Standing on a wire bonder's head frame, this part carries the optics, two doors and a circuit board. In mm from the floor under the bond point (x to the operator, z up), it sits on the head frame's top at z 408, M5 at (-208/-226,0), and against its rear at x -287, M4 at (5.5,270/355) in y and z, the head frame's edge between these two faces being rounded off by about 3.6 each way at y -11, falling to 2.9 at y 11; it holds two 25.4 bars on y ±24, z 426, by flats 11.7 from their axes, M6 at x -160 left and -142 right; hinge plates, M4 at (-357,±5.5), under z 207 and on z 484; shelf posts, M6 at (-236/-344,0,495); board rails on its left, M3 at x -328/-248, z 413.5/489.5; a cover strap, M4 at (-125,±5.5,465); and an M5 earth at (-322,0,241). The left bar carries a 2.2 kg microscope 240 ahead of its screw and 10 N of hand load 380 ahead; 300 a year.

The seats are spread over almost 290 mm of height, all near one vertical plane. A flat A356 sand casting, 22 mm wide, reaches them in one piece, and both sides can be milled and drilled in a jig.

The inner corner at x -287, z 408 has a radius of 3.2, more than the head frame's 2.9 at y 11. As drawn it touches that edge by about 0.01 mm, and by more where the head frame's casting comes out full, so the two faces can't both be relied on to seat. The head frame's edge must be milled to a 4 mm chamfer, which clears the radius across the whole width.

The microscope and hand load the left bar with 2.2 x 9.81 x 0.24 + 10 x 0.38 = 9 N·m. Its pad is 64 mm long and 24 mm high, so the clamped flat can grip by friction up to 32 mm to either side of the screw. Both pads are milled at y ±12.3 to meet the flats.

Behind the head frame a post runs down to z 207 for the lower hinge. It is pocketed from both sides to a 6 mm web. Above z 420 the middle is an open window under an 11 mm top rail, which saves metal and leaves the rail thick enough for the posts' M6 threads. The sides have 1° of draft from a parting plane at y -3.

The model, in CadQuery:

```python
"""Rear frame."""

import cadquery as cq

SIDES = (-1, 1)
PITCH = {1.6: 0.35, 2: 0.4, 2.5: 0.45, 3: 0.5, 4: 0.7, 5: 0.8, 6: 1, 8: 1.25}
CLEAR = {2: 2.4, 3: 3.4, 4: 4.5, 5: 5.5, 6: 6.6, 8: 9}
DRAFT = 1
ROOT_R, STOCK = 3, 2.5
FRAME_REAR = -287
FRAME_FRONT = -125
FRAME_TOP = 408
SPINE_HALF, SPINE_PARTING, SPINE_REAR, SPINE_LOW, SPINE_TOP, RAIL = 11, -3, -363, 207, 495, 11
SPINE_SEATS = [(x, 0) for x in (-208, -226)]
SPINE_REAR_SEATS = [(5.5, z) for z in (270, 355)]
DRIVER_HOLES = [(-288 + u, 451.5 + v) for u in (-40, 40) for v in (-38, 38)]
POSTS = [(x, 0) for x in (-236, -344)]
BAR_Y = 24
BAR_Z = 426
BAR_FLAT = 11.7
BAR_SEATS = [(x, BAR_Z) for x in (-160, -142)]
HINGE_X = -422
HINGE_SEATS = [(HINGE_X + 65, s * 5.5) for s in SIDES]
STRAP_Z = 465
STRAP_SEATS = [(s * 5.5, STRAP_Z) for s in SIDES]
EARTH_SEATS = [(-322, 241)]


def bores(plane, origin, points, d, depth):
    """Cylinders from the plane; a negative depth runs against its normal."""
    return cq.Workplane(plane, origin=origin).pushPoints(points).circle(d / 2).extrude(depth)


def taps(plane, origin, points, d, depth, into):
    """Blind tapped holes, drilled three pitches past the thread."""
    thread = bores(plane, origin, points, d, into * depth)
    return thread.union(bores(plane, origin, points, round(d - PITCH[d], 1), into * (depth + 3 * PITCH[d])))


def outline(*corners):
    """A closed sketch through (u, v) or (u, v, corner radius)."""
    points = [c[:2] for c in corners]
    sketch = cq.Sketch().polygon(points + points[:1])
    for c in corners:
        if len(c) > 2 and c[2] > 0:
            sketch = sketch.reset().vertices(cq.selectors.NearestToPointSelector((c[0], c[1], 0))).fillet(c[2])
    return sketch.reset()


def oblong(us, vs, r=0):
    return outline((us[0], vs[0], r), (us[1], vs[0], r), (us[1], vs[1], r), (us[0], vs[1], r))


def side(sketch, y0, y1, taper=0):
    """The sketch drawn along y from y0 to y1, narrowing toward y1."""
    return cq.Workplane("XZ", origin=(0, y0, 0)).placeSketch(sketch).extrude(y0 - y1, taper=taper)


def drafted(sketch, parting, *ends):
    """A cast shape along y, which narrows both ways from its parting."""
    shape = side(sketch, parting, ends[0], DRAFT)
    for y in ends[1:]:
        shape = shape.union(side(sketch, parting, y, DRAFT))
    return shape


def well(sketch, mouth, floor):
    """A cast pocket along y."""
    room = side(sketch, mouth, floor, 1.5 * DRAFT)
    return room.faces(">Y" if floor > mouth else "<Y").edges().fillet(ROOT_R)


RAIL_TOP, RAIL_UNDER, RAIL_REAR, BAR_PAD, SPINE_CORNER = FRAME_TOP + RAIL - 1, SPINE_TOP - RAIL, -351, ((-192, -128), (BAR_Z - 12, BAR_Z + 12)), 3.2
SCREW_LANDS = ((((-236, -198), (RAIL_TOP, 432)), -SPINE_HALF), (((-310, FRAME_REAR - 8), (220, 397)), 1))
SPINE_LUGS, SPINE_EYE = (((-184, -169), (440, 453)), ((-140, -128), (440, 450))), (-142, 465)
STEP_RELIEF = (RAIL_REAR - 2, RAIL_UNDER + 2.5)
SPINE_TOOLING = [(-328, z) for z in (285, 372)]


def spine_casting():
    nose, top, under, back, low = FRAME_FRONT + STOCK, SPINE_TOP + STOCK, FRAME_TOP - STOCK, FRAME_REAR + STOCK, SPINE_LOW - STOCK
    window = outline((-153, 446, 4), (-153, RAIL_UNDER, 4), (-348, RAIL_UNDER, 3), (-348, RAIL_TOP + 2, 4), (-196, RAIL_TOP + 2, 4), (-196, 446, 4))
    casting = drafted(
        outline((nose, under, 2), (nose, top, 2), (RAIL_REAR - STOCK, top, 2), (RAIL_REAR - STOCK, RAIL_UNDER + STOCK, 3),
                (SPINE_REAR, RAIL_UNDER + STOCK, 2), (SPINE_REAR, low, 2), (back, low, 2), (back, under, 4)),
        SPINE_PARTING, -SPINE_HALF, SPINE_HALF)
    (x0, x1), (z0, z1) = BAR_PAD
    for s in SIDES:
        face = s * SPINE_HALF
        casting = (
            casting
            .cut(side(window, SPINE_PARTING + 15 * s, SPINE_PARTING, 1.5 * DRAFT))
            .cut(well(oblong((-350, FRAME_REAR - 10), (SPINE_LOW + 12, 398), 5), face, SPINE_PARTING + 3 * s))
            .union(side(oblong(*BAR_PAD, 3), face, s * (BAR_Y - BAR_FLAT + STOCK), 3 * DRAFT))
            .edges(cq.selectors.BoxSelector((x0 - 1, face - 0.1, z0 - 1), (x1 + 1, face + 0.1, z1 + 1)))
            .fillet(2.2)
        )
    for lug in SPINE_LUGS:
        casting = casting.union(drafted(oblong(*lug, 3), SPINE_PARTING, -SPINE_HALF - 1, SPINE_HALF + 1))
    return casting


def spine_outline():
    return outline((FRAME_FRONT, FRAME_TOP), (FRAME_FRONT, SPINE_TOP), (RAIL_REAR, SPINE_TOP), (RAIL_REAR, RAIL_UNDER), (SPINE_REAR - 1, RAIL_UNDER), (SPINE_REAR - 1, SPINE_LOW), (FRAME_REAR, SPINE_LOW),
                   (FRAME_REAR, FRAME_TOP, SPINE_CORNER))


# machined outline and bar pads
frame = spine_casting().intersect(side(spine_outline(), BAR_FLAT - BAR_Y, BAR_Y - BAR_FLAT))
for land, floor in SCREW_LANDS:
    frame = frame.cut(side(oblong(*land, 4), floor, BAR_Y))

front = (0, SPINE_HALF, 0)
frame = (
    frame
    .cut(bores("XZ", front, [STEP_RELIEF], 6.5, 2 * SPINE_HALF))  # corner relief
    .cut(bores("XZ", (0, 0, 0), SPINE_TOOLING, CLEAR[5], 7))
    # blind tapped holes for the hinges and the strap
    .cut(taps("XY", (0, 0, SPINE_LOW), HINGE_SEATS, 4, 10, 1))
    .cut(taps("XY", (0, 0, RAIL_UNDER), HINGE_SEATS, 4, 10, -1))
    .cut(taps("YZ", (FRAME_FRONT, 0, 0), STRAP_SEATS, 4, 10, -1))
    # threads
    .cut(bores("XZ", front, DRIVER_HOLES, 3, 2 * SPINE_HALF))
    .cut(bores("XZ", (0, BAR_Y - BAR_FLAT, 0), BAR_SEATS, 6, 25))
    .cut(bores("XY", (0, 0, SPINE_TOP), POSTS, 6, -(RAIL + 2)))
    .cut(bores("XZ", (0, 0, 0), EARTH_SEATS, 5, 7))
    # plain holes
    .cut(bores("XY", (0, 0, FRAME_TOP), SPINE_SEATS, CLEAR[5], RAIL + 3))
    .cut(bores("YZ", (FRAME_REAR, 0, 0), SPINE_REAR_SEATS, CLEAR[4], -9))
    .cut(bores("XZ", front, [SPINE_EYE], 3, 2 * SPINE_HALF + 2))
)

result = frame
```
